Base and back of a 6 kg mains chart recorder. A separate front and a hood over top and sides close the case; it is carried by the hood.

Datum: middle of the lower front edge (x right, y back, z up), in mm.
- Case 320 x 145 x 206; hood 1 thick, two screws a side at y 30 and 115, z 10.
- Front: flange 17 deep on the floor, screws at x 0 and ±100, y 11.
- Paper bay screws: x -148.5 and 62.5, y 30 and 50.
- Circuit board holes 110 x 60, centred at (-25, 103).
- Transformer, 0.6 kg: studs at x 70 and 140, y 92.
- Feet: x ±120, y 28 and 124.
- Earth stud: (62, 128).
- Back: mains inlet 27.5 x 47.5 at x 105, screws at x 85 and 125, signal socket 12 at x 20, both z 100.
- Let heat out; 300 a year.

Floor and back in one folded sheet keep the transformer, inlet and earth on one piece of metal, with no joint in the earth path. I use 1.5 mm DC01, laser-cut and folded, since 300 a year doesn't pay for press tools.

Two side lips, 16 mm high, take the hood's screws. When the case is carried, its 59 N hangs mainly on these four. A threefold jerk gives 44 N each, 10 MPa of bearing in 1.5 mm sheet. The lips begin 22.5 mm from the front, clear of the front panel's flange, and have reliefs at their ends so that the folds don't tear.

There is no front wall, so the paper bay slides in from that side. Ten slots of 3 x 36 mm in the back let heat out.

The board sits on clinched standoffs, so its fixings don't need a spanner below. The powder coat is masked at the earth stud and screw seats, which earths the hood and front.

CAD program (FreeCAD, mm):

```python
"""Recorder chassis."""

import math
import FreeCAD as App
import Part
from FreeCAD import Vector

CLEAR_M3 = 3.4
PILOT_SMALL, PILOT_LARGE = 2.3, 3.1  # for tapping screws 2.9 and 3.9
CLINCH_M3 = 4.2
SHEET, COVER_T, BEND_R = 1.5, 1, 1.5
LIP_H, LIP_SCREW_Z, LIP_INSET, COVER_SCREW_INSET = 16, 10, 12, 30
BOARD_INSET = 5
BOARD = (120, 70)
INLET_CUT, INLET_SCREWS = (27.5, 47.5, 1), (-20, 20)  # IEC 60320 C14 inlet with fuse and switch, screwed on
SOCKET_HOLE = 12.2
TRANSFORMER_HOLES = (-35, 35)
REC_W, REC_D, REC_H = 320, 145, 206
REC_FEET = [(x, y) for x in (-120, 120) for y in (28, 124)]
BAY_X = -43
BAY_W = 188
BAY = (BAY_X - BAY_W / 2, BAY_X + BAY_W / 2)
FRONT_SCREWS, FRONT_FLANGE = [(x, 11) for x in (-100, 0, 100)], 17
CHEEK_FOOT_SCREWS = (30, 50)
CHEEK_SCREW_OUT = 11.5
REC_BOARD, REC_TRANSFORMER, REC_EARTH = (-25, 103), (105, 92), (62, 128)
REC_INLET, REC_SOCKET, REC_VENT = (105, 100), (20, 100), (-70, 100)

FLOOR = App.Placement()
SIDE = App.Placement(Vector(0, 0, 0), App.Rotation(Vector(1, 1, 1), 120))  # x along y, y up


def board_holes(size, at=(0, 0)):
    return [(at[0] + sx * (size[0] / 2 - BOARD_INSET), at[1] + sy * (size[1] / 2 - BOARD_INSET)) for sx in (-1, 1) for sy in (-1, 1)]


def cover_screws(depth):
    return COVER_SCREW_INSET, depth - COVER_SCREW_INSET


CHEEK_SCREW_X = (BAY[0] - CHEEK_SCREW_OUT, BAY[1] + CHEEK_SCREW_OUT)


def strip(start, end, height, length):
    """A sheet lying from start to end along x and bent up there to height; length is centred on y."""
    y = -length / 2
    outer = BEND_R + SHEET
    cx, cz = end - outer, outer
    k = math.sqrt(0.5)
    a, b = Vector(start, y, 0), Vector(cx, y, 0)
    c, d = Vector(end, y, cz), Vector(end, y, height)
    e, f = Vector(end - SHEET, y, height), Vector(end - SHEET, y, cz)
    g, h = Vector(cx, y, SHEET), Vector(start, y, SHEET)
    wire = Part.Wire([
        Part.makeLine(a, b),
        Part.Arc(b, Vector(cx + outer * k, y, cz - outer * k), c).toShape(),
        Part.makeLine(c, d),
        Part.makeLine(d, e),
        Part.makeLine(e, f),
        Part.Arc(f, Vector(cx + BEND_R * k, y, cz - BEND_R * k), g).toShape(),
        Part.makeLine(g, h),
        Part.makeLine(h, a),
    ])
    return Part.Face(wire).extrude(Vector(0, length, 0))


def openings(holes, windows, reach):
    """Round holes (x, y, d) and windows (x, y, width, height, corner radius) on a plane."""
    tools = [Part.makeCylinder(d / 2, 2 * reach, Vector(x, y, -reach)) for x, y, d in holes]
    for x, y, w, h, r in windows:
        box = Part.makeBox(w, h, 2 * reach, Vector(x - w / 2, y - h / 2, -reach))
        corners = [e for e in box.Edges if abs(e.Vertexes[0].Z - e.Vertexes[1].Z) > reach]
        tools.append(box.makeFillet(r, corners))
    return tools


def pierce(shape, plane, holes=(), windows=(), reach=SHEET + 0.1):
    return shape.cut([tool.transformed(plane.toMatrix()) for tool in openings(holes, windows, reach)])


def sized(places, d):
    return [(x, y, d) for x, y in places]


def facing(y):
    """The upright plane at y, with x across and z up."""
    return App.Placement(Vector(0, y, 0), App.Rotation(Vector(1, 0, 0), 90))


def lip(shape, place, length, height):
    """A flange bent up (z) from the edge of a sheet, with a relief at each end; x points out of the sheet."""
    root = BEND_R + SHEET + 1
    relief = Part.makeBox(2 * root, length + 2 * SHEET, SHEET, Vector(-root, -length / 2 - SHEET, 0))
    flange = strip(-root, 0, height, length)
    shape = shape.cut(relief.transformed(place.toMatrix()))
    return shape.fuse(flange.transformed(place.toMatrix())).removeSplitter()


def chassis(width, front, back, back_h, lip_h=LIP_H):
    """A floor with a rear wall and two side lips."""
    shape = strip(front, back, back_h, width - 1)
    shape.rotate(Vector(0, 0, 0), Vector(0, 0, 1), 90)
    start = front + FRONT_FLANGE + 4
    for s in (-1, 1):
        place = App.Placement(Vector(s * width / 2, (start + back - LIP_INSET) / 2, 0), App.Rotation(Vector(0, 0, 1), 90 - s * 90))
        shape = lip(shape, place, back - LIP_INSET - start, lip_h)
    return shape


def cover_pilots(shape, width, depth):
    return pierce(shape, SIDE, [(y, LIP_SCREW_Z, PILOT_SMALL) for y in cover_screws(depth)], reach=width)


def rear_wall(shape, y, inlet, sockets, vent, slots):
    vents = [(vent[0] + 7 * (k - (slots - 1) / 2), vent[1], 3, 36, 1) for k in range(slots)]
    return pierce(shape, facing(y), sized(sockets, SOCKET_HOLE) + sized(along(inlet, INLET_SCREWS), CLINCH_M3), [(*inlet, *INLET_CUT), *vents])


def floor_holes(feet, size, board, earth):
    return sized(feet, PILOT_LARGE) + sized(board_holes(size, board), CLINCH_M3) + [(*earth, 4)]


def along(at, offsets):
    return [(at[0] + x, at[1]) for x in offsets]


width = REC_W - 2 * COVER_T
case = chassis(width, SHEET, REC_D, REC_H - COVER_T - 0.5)
case = cover_pilots(case, width, REC_D)
case = rear_wall(case, REC_D, REC_INLET, [REC_SOCKET], REC_VENT, 10)
case = pierce(case, FLOOR, floor_holes(REC_FEET, BOARD, REC_BOARD, REC_EARTH) + sized(along(REC_TRANSFORMER, TRANSFORMER_HOLES), 4)
              + sized(FRONT_SCREWS + [(x, y) for x in CHEEK_SCREW_X for y in CHEEK_FOOT_SCREWS], CLEAR_M3))

result = case
Part.show(result)
```
